Under a tray in the drone hangs a power board with three large plugs, one for each arm's harness. Folding an arm tugs at its harness, and the plugs mustn't feel it. The part also has to screen the board's two ends from hose fittings that may drip.

Datum: the tray's underside, straight above the middle plug; x toward the frame's end, y across. The plugs stand at x 0, y 0 and ±40. The board spans x −14 to 50 and y ±70, and its parts hang down to about z −30. The harnesses are 10.8 mm thick and drop straight from their plugs. Hose fittings begin at y ±94; the nearest are 13 mm thick and centred on x −3. The tray has 3.4 mm holes at x 13 and 23, y ±83.

Allow for a 50 N downward tug on one harness. The fitter ties the harnesses with ordinary cable ties. The bay is damp. 1,000 a year.

One bent sheet can do both jobs: a strip across, under the plugs, and a wing up each side. It is 1.5 mm 5052-H32, which bends without cracking, laser-cut flat and folded on the brake, then anodised.

The strip stands on edge, 12 mm high, just inward of the plugs. A 50 N tug at its middle bends it with 50 × 148 / 4 = 1,850 N mm over 36 mm³, or 51 MPa.

Below each plug hangs a finger 8 mm wide, and its 12 mm tip keeps a cable tie from slipping off. The harness is tied there, so the pull goes into the finger and the wires above stay slack. The harness's middle lies 5.4 + 0.75 = 6.15 mm off the sheet's, so the tug also bends the finger, with 50 × 6.15 = 308 N mm over 3 mm³, or 103 MPa. That is the most that the sheet bears, and it yields at about 160.

The wings run along the board's ends, 2.5 mm clear of them, and reach 32 mm below the tray, past the board's parts. Above the strip they start at x −10, where the strip's bend ends, and keep that edge up to 5 mm below the tray. The nearest fitting begins at x −9.5; wings that started level with their feet, at x −5, would leave 4.5 mm of its width facing a bare corner of the board. Their feet turn outward under the tray to y ±88, which keeps the screws off the board and short of the fittings.

The part in CadQuery (millimetres):

```python
"""Harness bridge. Each arm's harness is tied to a finger under its plug. The wings screen the power board from the hose fittings.
The datum, on the tray's underside above the middle plug, is at (257, 0, 532) here."""

import math

import cadquery as cq

CLEAR = {3: 3.4, 4: 4.5, 5: 5.5}
UP = (0, 0, 1)
FORE = (1, 0, 0)
LEFT = (0, 1, 0)
BEAM_Z = 507
BEAM_H = 50
BEAM_TOP = BEAM_Z + BEAM_H / 2
ARM_PORTS = [(-18, 0), (-18, 40), (-18, -40)]
BRIDGE_T, BRIDGE_XS, BRIDGE_Y, BRIDGE_ZS, WING_Z = 1.5, (244, 308), 74, (480, 492), 500
FINGER_W, FINGER_L, BRIDGE_FOOT, BRIDGE_SCREWS = 8, 14, (252, 286, 88), [(270, 83), (280, 83)]


def mirrored(x, y):
    return [(x, y), (x, -y)]


BRIDGE_HOLES = [at for spot in BRIDGE_SCREWS for at in mirrored(*spot)]


def bent_corner(plane, t, length):
    """A right-angled bend with an inner radius of one thickness, its section in the plane's first quadrant."""
    c = math.sqrt(0.5)
    return (
        cq.Workplane(plane)
        .moveTo(t, 0)
        .lineTo(2 * t, 0)
        .threePointArc((2 * t * c, 2 * t * c), (0, 2 * t))
        .lineTo(0, t)
        .threePointArc((t * c, t * c), (t, 0))
        .close()
        .extrude(length)
    )


BRIDGE_BEND = (BRIDGE_XS[0] + 2 * BRIDGE_T, BRIDGE_Y - 2 * BRIDGE_T, BEAM_TOP - 2 * BRIDGE_T)  # where the flats end
WING = [(BRIDGE_BEND[0], BRIDGE_ZS[0]), (BRIDGE_BEND[0] + 10, BRIDGE_ZS[0]), (BRIDGE_BEND[0] + 24, WING_Z), (BRIDGE_XS[1], WING_Z),
        (BRIDGE_XS[1], BRIDGE_BEND[2] - 2), (BRIDGE_FOOT[1], BRIDGE_BEND[2] - 2), (BRIDGE_FOOT[1], BRIDGE_BEND[2]), (BRIDGE_FOOT[0], BRIDGE_BEND[2]),
        (BRIDGE_FOOT[0], BRIDGE_BEND[2] - 2), (BRIDGE_BEND[0], BRIDGE_BEND[2] - 2)]


def bridge_web(t):
    web = cq.Workplane("XY").box(t, 2 * BRIDGE_BEND[1], BRIDGE_ZS[1] - BRIDGE_ZS[0], centered=(False, True, False))
    web = web.translate((BRIDGE_XS[0], 0, BRIDGE_ZS[0]))
    finger = (
        cq.Workplane("XY", origin=(0, 0, -FINGER_L - 2))
        .box(t, FINGER_W, FINGER_L + 2, centered=(False, True, False))
        .edges("|X")
        .fillet(1)
    )
    head = (
        cq.Workplane("XY", origin=(0, 0, -FINGER_L - 2))
        .box(t, FINGER_W + 4, 4, centered=(False, True, True))
        .edges("|X")
        .fillet(1.5)
    )  # keeps the tie on
    finger = finger.union(head)
    for at in ARM_PORTS:
        web = web.union(finger.translate((BRIDGE_XS[0], at[1], BRIDGE_ZS[0] + 2)))
    return web


t, (x, y, z), (start, end, toe) = BRIDGE_T, BRIDGE_BEND, BRIDGE_FOOT
wing = cq.Workplane("XZ", origin=(0, BRIDGE_Y, 0)).polyline(WING).close().extrude(t)
wing_bend = bent_corner(cq.Plane((x, y, BRIDGE_ZS[0]), LEFT, UP), t, BRIDGE_ZS[1] - BRIDGE_ZS[0])
foot_bend = bent_corner(cq.Plane((start, BRIDGE_Y + t, z), UP, FORE), t, end - start)
foot = cq.Workplane("XY", origin=(start, BRIDGE_Y + t, BEAM_TOP - t)).box(end - start, toe - BRIDGE_Y - t, t, centered=False)
side = wing.union(wing_bend).union(foot_bend).union(foot)

holes = (
    cq.Workplane("XY", origin=(0, 0, BEAM_TOP))
    .pushPoints(BRIDGE_HOLES)
    .circle(CLEAR[3] / 2)
    .extrude(-t)
)

result = bridge_web(t).union(side).union(side.mirror("XZ")).cut(holes)
```
